- Presses a spray lance into its holder. When a hand knob is loosened, the lance must slide and turn freely.
- Datum: the lance's axis, upright. The lance is a smooth steel tube, 14 mm in diameter.
- The holder's flat face is 4 mm behind the axis, with a shallow groove for the lance. It is 48 mm high and ends 32 mm outboard.
- The knob's M8 screw passes 18 mm outboard of the axis. Its collar must seat no more than 21 mm in front of the holder's face.
- A round boss on the holder comes within 20 mm of the axis on the inboard side.
- The knob pulls with up to 1.5 kN.
- Along the lance 60 N must be held: weight, bumps and hose.
- Outdoors, wet with spray.
- 200 a year, no mould.

There is one screw and it sits beside the lance, so the part works as a strap clamp. A heel at the outboard edge stands on the holder, and the knob pulls between heel and lance.

The heel's middle is 29.5 mm from the axis and the knob 11.5 mm from the heel. The lance gets 1.5 × 11.5 / 29.5 = 0.58 kN. With a friction of 0.2 on both sides that holds 230 N, well above the 60 N asked.

The body is 48 × 48 mm and 14 mm thick, printed solid from PA12 powder. At the 9 mm knob hole it bends by 10.5 N m over 1,270 mm³, or 8 MPa. Its front lies 20 mm before the holder's face, within the screw's reach.

A 14 mm round groove, 5 mm deep, seats the lance. The heel is 6 mm high, so the body stays clear of the holder everywhere else. The inboard edge stops 4 mm short of the boss.

The part in CadQuery (millimetres):

```python
"""Jaw. A strap clamp: its heel stands on the holder (SWIVEL below), and the knob between heel and lance draws it down.

x points outboard, -y to the front and z up. The lance's axis is at x = 40, y = -16, and the holder's face at y = -12.
"""

import cadquery as cq

SWIVEL_T = 12
SWIVEL_H = 48
SWIVEL_L = 72
BOSS_H, LANCE_X, LANCE_OUT, JAW_KNOB_X = 32, 40, 16, 58
JAW_TOE, JAW_HEEL, JAW_T = 24, 5, 14
LANCE_D = 14
CLEAR = {3: 3.4, 4: 4.5, 5: 5.5, 6: 6.6, 8: 9, 10: 11}

jaw = (
    cq.Workplane("XZ", origin=((JAW_TOE + SWIVEL_L) / 2, JAW_T - BOSS_H, 0))
    .rect(SWIVEL_L - JAW_TOE, SWIVEL_H)
    .extrude(JAW_T)
    .edges("|Y")
    .fillet(7)
    .faces("<Y")
    .edges()
    .fillet(2)
)
heel = (
    cq.Workplane("XZ", origin=(SWIVEL_L - JAW_HEEL / 2, -SWIVEL_T, 0))
    .rect(JAW_HEEL, SWIVEL_H - 2 * 10)
    .extrude(BOSS_H - JAW_T - SWIVEL_T)
)
lance = (
    cq.Workplane("XY", origin=(LANCE_X, -LANCE_OUT, 0))
    .circle(LANCE_D / 2)
    .extrude(SWIVEL_H, both=True)
)
knob = (
    cq.Workplane("XZ", origin=(JAW_KNOB_X, 0, 0))
    .circle(CLEAR[8] / 2)
    .extrude(BOSS_H)
)

result = jaw.union(heel).cut(lance).cut(knob)
```
